A magnetic switch, 4 mm round, slides up a groove in the side of a gripper. When it is replaced, the new one should go back to the same place without being set again. We need something in the groove for it to rest against.

- Groove: round, 4.1 mm across, its centre 2 mm below the outer face, opening to that face through a slot 3.6 mm wide. It can be entered only from its lower end.
- It must lock at any height, be set with a key from the front, and stay below the outer face.
- It must not disturb the switch's magnetic field.
- Load: a fingertip's push along the groove.
- One per gripper, 1,500 a year.

It must not be magnetic, so I use aluminium 7075-T6, anodised black. The section is milled on the end of a square bar, which is then faced to length and tapped.

The section copies the groove: a 3.95 mm round with a neck 3.35 mm wide, so it slides in from the end with 0.15 mm to spare across the round and 0.25 mm across the neck.

An M2 thread runs from front to back. Its set screw presses on the groove's floor and lifts the stop about 0.17 mm until it jams under the groove's lips. That grips at any height and leaves no mark on the outer face. The top is cut flat 1.7 mm above the centre, so after lifting it is still 0.13 mm below the face.

At 5.4 mm long it has more than 1.5 mm of metal on each side of the thread and cannot tip in the groove.

CAD program (CadQuery, mm):

```python
"""Switch stop. Its set screw bears on the groove's floor and jacks it under the groove's lips."""

from math import sqrt
import cadquery as cq

STOP_D = 3.95
STOP_W = 3.35
STOP_TOP = 1.7
STOP_L = 5.4
STOP_TAP = 2

# where the flat sides meet the round
SIDE_Y = sqrt(STOP_D**2 - STOP_W**2) / 2

result = (
    cq.Workplane("XY")
    .moveTo(-STOP_W / 2, STOP_TOP)
    .lineTo(STOP_W / 2, STOP_TOP)
    .lineTo(STOP_W / 2, SIDE_Y)
    .threePointArc((0, -STOP_D / 2), (-STOP_W / 2, SIDE_Y))
    .close()
    .extrude(STOP_L / 2, both=True)
    .faces(">Y")
    .workplane(origin=(0, 0, 0))
    .hole(STOP_TAP)
)
```
